- Carries a three-pole rotary switch inside a steel wall box, and lets it be taken out from the front.
- Datum: the middle of the back wall's inner face, x across, y up.
- Wall: four M6 studs at x = ±54, y = ±15, each with a weld flange 7.5 across and 0.8 high. Their washers are 14 across.
- Switch: its flat back lies 21.8 mm from the wall. Two M4 screws at x = ±36, y = 0 enter from the front, into captive nuts with a 5.4 mm shank and a head 7.9 across and 2 high.
- Keep clear: wall-bolt seals, 20 across, at x = ±50, y = ±50. Loose wires pass the edges.
- Loads: 4.5 N m about the switch's axis; a screwdriver's push, allowed at 100 N toward the wall.
- It must be earthed through its studs.
- 10,000 a year, indoors in a closed box.

A hat section bridges from the wall to the switch's back in one strip with four bends. At 10,000 a year it comes from a progressive die, in 1.5 mm galvanised DX51D. The zinc protects it without paint, so the nuts bond it to the studs. Tumbling takes the burrs off edges that wires pass.

The hat is 90 mm wide outside and its feet end at x = ±60.5. The foot's flat begins at 46.5 mm, just inside the 14 mm washer's edge at 47. The stud holes are 8.2 mm, so that they drop over the weld flanges and the feet lie flat on the wall.

The strip is 48 mm deep, well clear of the wall-bolt seals. With the whole 100 N taken at mid-span, the stress is 100 x 90 / 4 / (48 x 1.5² / 6) = 125 MPa. The 4.5 N m puts only 63 N on each switch screw.

The model, in OpenSCAD:

```openscad
// Mounting bracket.

$fn = 96;

SHEET = 1.2;
BRACKET_T = 1.5;
BRACKET_L = 121;
BRACKET_W = 48;
BRACKET_HAT = 90;
BRACKET_TOP = 23;
STUD_PITCH = [108, 30];
STUD_HOLE = 8.2;
FOOT_PITCH = 72;
FOOT_NUT_HOLE = 5.4;

t = BRACKET_T;
foot = BRACKET_L / 2;
hat = BRACKET_HAT / 2;
top = BRACKET_TOP - SHEET;
eps = 0.01;

// Points of a quarter arc from angle a to angle b
function arc(c, r, a, b) = let (n = $fn / 4)
    [for (i = [0 : n]) c + r * [cos(a + (b - a) * i / n), sin(a + (b - a) * i / n)]];

module half_profile() {
    upper_bend = [hat - 2 * t, top - 2 * t];
    lower_bend = [hat + t, 2 * t];
    polygon(concat(
        [[0, top]],
        arc(upper_bend, 2 * t, 90, 0),
        arc(lower_bend, t, 180, 270),
        [[foot, t], [foot, 0]],
        arc(lower_bend, 2 * t, 270, 180),
        arc(upper_bend, t, 0, 90),
        [[0, top - t]]
    ));
}

module hole(d) {
    translate([0, 0, -eps])
        cylinder(d = d, h = top + 2 * eps);
}

module bracket() {
    difference() {
        rotate([90, 0, 0])
            linear_extrude(height = BRACKET_W, center = true) {
                half_profile();
                mirror([1, 0]) half_profile();
            }
        for (x = [-1, 1], y = [-1, 1])
            translate([x * STUD_PITCH[0] / 2, y * STUD_PITCH[1] / 2, 0])
                hole(STUD_HOLE);
        for (x = [-1, 1])
            translate([x * FOOT_PITCH / 2, 0, 0])
                hole(FOOT_NUT_HOLE);
    }
}

bracket();
```
